On the front of a kitchen hood, 2.1 m above the floor, goes a plate that will carry the seller's name. It sits on a flat plastic film with a clear area 150 mm wide and 130 mm high, and nothing may pass through that film. The name is added later, so the plate needs a flat raised field that takes at least 40 × 20 mm of lettering. It should stand out no more than 8 mm, so sleeves and cloths don't catch, and it is wiped daily. We need 300 a year, with no money for a mould or die.

With no holes allowed in the film, the badge is glued, so its back is one flat face. A die casting would need a die, so each badge is milled from 6061 aluminium.

The outline is a shield 94 mm wide and 63 mm high, 3 mm thick. On it stands an oval field of 62 × 42 mm, 2 mm higher and left blank for the name. The total of 5 mm keeps within the 8 mm allowed.

Shield and oval are made of outward-curving arcs, with no inside corners in plan. A cutter of any diameter can follow them, and everything is reached from the front.

The plate weighs about 40 g, so the glue carries 0.4 N over roughly 3800 mm², which is next to nothing.

The model, in OpenSCAD:

```openscad
/* Badge. */

$fn = 96;

BADGE_W = 94;
BADGE_RISE = 30;
BADGE_DROP = 33;
BADGE_OVAL = [62, 42];
BADGE_T = 3;
BADGE_RELIEF = 2;

eps = 0.01;

// Points of a counterclockwise arc from p towards q, without q itself.
function arc(p, q, r, steps = $fn / 2) =
    let (
        d = q - p,
        l = norm(d),
        c = (p + q) / 2 + [-d[1], d[0]] / l * sqrt(r * r - l * l / 4),
        start = atan2(p[1] - c[1], p[0] - c[0]),
        sweep = 2 * asin(l / 2 / r)
    )
    [for (i = [0 : steps - 1])
        let (t = start + sweep * i / steps)
        c + r * [cos(t), sin(t)]];

// A draughtsman's oval of four arcs.
module oval(length, width) {
    a = length / 2;
    b = width / 2;
    small = 0.75 * b;
    big = (b * b + pow(a - small, 2) - small * small) / (2 * (b - small));
    dir = [a - small, big - b];
    joint = [a - small, 0] + dir / norm(dir) * small;
    x = joint[0];
    y = joint[1];
    polygon(concat(
        arc([x, -y], [x, y], small),
        arc([x, y], [-x, y], big),
        arc([-x, y], [-x, -y], small),
        arc([-x, -y], [x, -y], big)
    ));
}

module badge() {
    w = BADGE_W / 2;
    shoulder = 12;
    crown = BADGE_RISE - shoulder;
    crown_r = (w * w + crown * crown) / (2 * crown);
    linear_extrude(BADGE_T)
        polygon(concat(
            arc([w, shoulder], [-w, shoulder], crown_r),
            arc([-w, shoulder], [0, -BADGE_DROP], BADGE_W),
            arc([0, -BADGE_DROP], [w, shoulder], BADGE_W)
        ));
}

module relief() {
    translate([0, 0, BADGE_T - eps])
        linear_extrude(BADGE_RELIEF + eps)
            oval(BADGE_OVAL[0], BADGE_OVAL[1]);
}

union() {
    badge();
    relief();
}
```
